- Drives two ferrules onto a 6.35 mm tube (within 0.13) and keeps them loaded.
- Zero is the fitting body's open end; positive is towards the incoming tube.
- Body: 7/16-20 UNF male, full thread from -7.05 to -0.85, with a hexagon face at -10.1.
- Front ferrule: 9.2 mm across, ending at +2.8; its rear lifts slightly in use.
- Back ferrule: 8.8 mm rim, needing guidance. Its rear face slopes 15 degrees from square, rim forward, and stands at +5.33 at 7.3 mm diameter.
- Finger tight with at least three threads engaged, then 1 1/4 turns (1.59 mm), with half a turn more for remakes.
- Tube load: 2.2 kN outwards.
- Stainless on stainless, remade without grease, outside the gas.
- 9/16 inch spanner; end no further out than +8.
- Make 5,000 a year.

Travel decides the inside. The nut is 12.7 mm long and reaches from -5.4 to +7.3, so 3.4 full threads engage at finger tight. Its thread is 7.8 mm deep and ends 2.4 mm beyond the body, against 2.22 mm for 1 3/4 turns. The mouth then still clears the body hexagon by 2.5 mm.

Past the thread, a 10.0 mm bore leaves the front ferrule room to lift. A 9.0 mm pocket guides the back ferrule's rim, and the drive wall repeats its 15 degree slope, so the push also carries the ring inward. At the pocket's edge the wall is 2.2 mm thick: 2.2 kN over π x 9.0 x 2.2 is 36 MPa in shear. The tube passes through a 6.6 mm hole with a small lead-in.

It is turned from sawn 14.29 mm hexagon bar in 316, with thread and drive wall cut in one chucking so that the push is square. Silver inside prevents galling. A 14.0 mm round collar finishes the rear.

CAD program (build123d, mm):

```python
"""Tube nut, drawn from its mouth, which is at -5.4 from the body's open end; +Z is towards the incoming tube."""

from math import cos, radians, tan
from build123d import *

TUBE_D = 6.35  # 1/4 inch tube, ASTM A269, within 0.13
LENGTH = 44.2  # from the seal face at the fitting's other end to the back of the tube nut, finger tight; each _X counts from that face
EDGE = 0.2  # edge break
NUT_BEVEL = 30  # of the hexagon's corners, from the end face
GLAND_L = 14.5
STUB_L = 6.3
BODY_HEX_L = 6.0
NOSE_L = 10.1
TUBE_THREAD = 11.11
TUBE_MINOR = 10.0
SOCKET_D = TUBE_D + 0.15  # takes the 1/4 inch tube
CONE_D = 8.3
CONE_ANGLE = 20
HEX_END = STUB_L + BODY_HEX_L
BODY_L = HEX_END + NOSE_L
FERRULE_TIP_D = 6.9
FRONT_L = 4.7
CAM_D, CAM_ANGLE = 7.8, 45  # the front ferrule's rear mouth, which closes the back ferrule on the tube
BACK_D = 8.8
BACK_L = 3.0
DRIVE_D, DRIVE_ANGLE = 7.3, 15  # where the drive face begins, and its slope and that of the nut's wall
NUT_AF, NUT_L, NUT_HEX_L = 14.29, 12.7, 9.7
NUT_COLLAR_D, NUT_COLLAR_R = 14.0, 0.8
NUT_MOUTH_D = 11.5
NUT_THREAD_L, NUT_BORE_L = 7.8, 9.75  # room for 1 1/4 turns past finger tight and 1/2 for remakes
POCKET_D, NUT_BACK_BORE = BACK_D + 0.2, SOCKET_D + 0.1  # guide the back ferrule and the tube
NOSE_X = GLAND_L + BODY_L
FRONT_X = NOSE_X - (CONE_D - FERRULE_TIP_D) / 2 / tan(radians(CONE_ANGLE))
BACK_X = FRONT_X + FRONT_L - (CAM_D - FERRULE_TIP_D) / 2 / tan(radians(CAM_ANGLE))
NUT_X = LENGTH - NUT_L
WALL_AT = BACK_X + BACK_L - NUT_X  # the drive wall's depth in the tube nut


def across_corners(af):
    return af / cos(radians(30))


def rise(d0, d1, angle):
    """The length of a cone between two diameters, at an angle from the end face."""
    return (d1 - d0) / 2 * tan(radians(angle))


def drive_drop(d):
    """How far the drive face has fallen toward the nose at a diameter."""
    return rise(DRIVE_D, d, DRIVE_ANGLE)


def profile(*outline):
    """The half section between the axis and an outline of (diameter, z)."""
    with BuildSketch(Plane.XZ) as half:
        with BuildLine():
            Polyline((0, outline[0][1]), *[(d / 2, z) for d, z in outline], (0, outline[-1][1]), close=True)
        make_face()
    return half.sketch


def hexagon(af, start, end, face_d, bevel):
    """A length of hexagon bar whose corners are turned off at both ends."""
    corners = across_corners(af)
    drop = rise(face_d, corners, bevel)
    with BuildPart() as bar:
        with BuildSketch(Plane.XY.offset(start)):
            RegularPolygon(corners / 2, 6)
        extrude(amount=end - start)
        revolve(profile((face_d, start), (2 * corners - face_d, start + 2 * drop),
                        (2 * corners - face_d, end - 2 * drop), (face_d, end)), Axis.Z, mode=Mode.INTERSECT)
    return bar.part


def rim(piece, d, z):
    """The circular edge of a diameter at a height."""
    circles = piece.edges().filter_by(GeomType.CIRCLE)
    return [e for e in circles if abs(e.radius - d / 2) + abs(e.arc_center.Z - z) < 0.001]


with BuildPart() as nut:
    add(hexagon(NUT_AF, 0, NUT_HEX_L, NUT_COLLAR_D, NUT_BEVEL))
    with BuildSketch(Plane.XY.offset(NUT_HEX_L)):
        Circle(NUT_COLLAR_D / 2)
    extrude(amount=NUT_L - NUT_HEX_L)
    fillet(rim(nut, NUT_COLLAR_D, NUT_L), NUT_COLLAR_R)
    revolve(profile((TUBE_THREAD, 0), (TUBE_THREAD, NUT_THREAD_L),
                    (TUBE_MINOR, NUT_THREAD_L), (TUBE_MINOR, NUT_BORE_L),
                    (POCKET_D, NUT_BORE_L), (POCKET_D, WALL_AT - drive_drop(POCKET_D)),
                    (NUT_BACK_BORE, WALL_AT - drive_drop(NUT_BACK_BORE)), (NUT_BACK_BORE, NUT_L)),
            Axis.Z, mode=Mode.SUBTRACT)
    chamfer(rim(nut, TUBE_THREAD, 0), (NUT_MOUTH_D - TUBE_THREAD) / 2)
    chamfer(rim(nut, NUT_BACK_BORE, NUT_L), EDGE)  # lead-in for the tube

result = nut.part
```
